- Slides with a corrugated hose on a robot's forearm and passes a coil spring's force to it, so that slack is drawn back.
- Hose: 66 to 68 mm outside, running through the middle.
- Grip: a slit ring, 82 mm outside and 3 mm thick, sits in one corrugation. It must be kept shut and pushed along the hose.
- Spring: 88 mm outside, 5.5 mm wire, up to about 450 N.
- Guides: either four rods, whose nearest surfaces lie 46.6 mm from the hose's axis, or moulded rails at 46.3 mm. The same piece must suit both.
- Travel: up to 430 mm, many times an hour, dry and dusty.
- Two per robot, 3,000 a year.

It rubs on rods in one place and on plastic rails in the other, with no grease, so I choose acetal. All its faces are round, and at 3,000 a year turning from tube needs no mould.

The rim is 92 mm across. That leaves 0.3 mm to the rails and 0.6 mm to the rods, and covers the whole end of the spring. It is 24 mm long, so that it does not tip and jam.

A spigot of 76 mm reaches 46 mm into the spring, whose inside is 77 mm. It keeps the coils off the hose. The 70 mm bore leaves the spigot 3 mm of wall.

In the other end a counterbore, 3.3 mm deep and 0.08 mm tighter than the grip ring, is pressed over the ring and holds it shut in its corrugation. Its floor carries the spring's force: 450 N on 1,400 mm² is 0.3 MPa.

The part in CadQuery (millimetres):

```python
"""Spring seat."""

import cadquery as cq

HOSE_D = 70
SPRING_D = 88
SPRING_WIRE = 5.5
SEAT_D = 92
SEAT_L = 24
GRIP_D = 82
GRIP_T = 3
SEAT_SPIGOT = 46

seat_r = SEAT_D / 2
spigot_r = (SPRING_D - 2 * SPRING_WIRE - 1) / 2
grip_r = (GRIP_D - 0.08) / 2
grip_depth = GRIP_T + 0.3
hose_r = HOSE_D / 2
length = SEAT_L + SEAT_SPIGOT
outer_edge = 1
bore_edge = 0.5

# The outlines (radius, z), from z upward, with their edges chamfered
outside = [
    (seat_r - outer_edge, 0),
    (seat_r, outer_edge),
    (seat_r, SEAT_L - outer_edge),
    (seat_r - outer_edge, SEAT_L),
    (spigot_r, SEAT_L),
    (spigot_r, length - outer_edge),
    (spigot_r - outer_edge, length),
]
inside = [
    (grip_r + bore_edge, 0),
    (grip_r, bore_edge),
    (grip_r, grip_depth),
    (hose_r + bore_edge, grip_depth),
    (hose_r, grip_depth + bore_edge),
    (hose_r, length - bore_edge),
    (hose_r + bore_edge, length),
]

result = (
    cq.Workplane("XZ")
    .polyline(outside + inside[::-1])
    .close()
    .revolve(360, (0, 0, 0), (0, 1, 0))
)
```
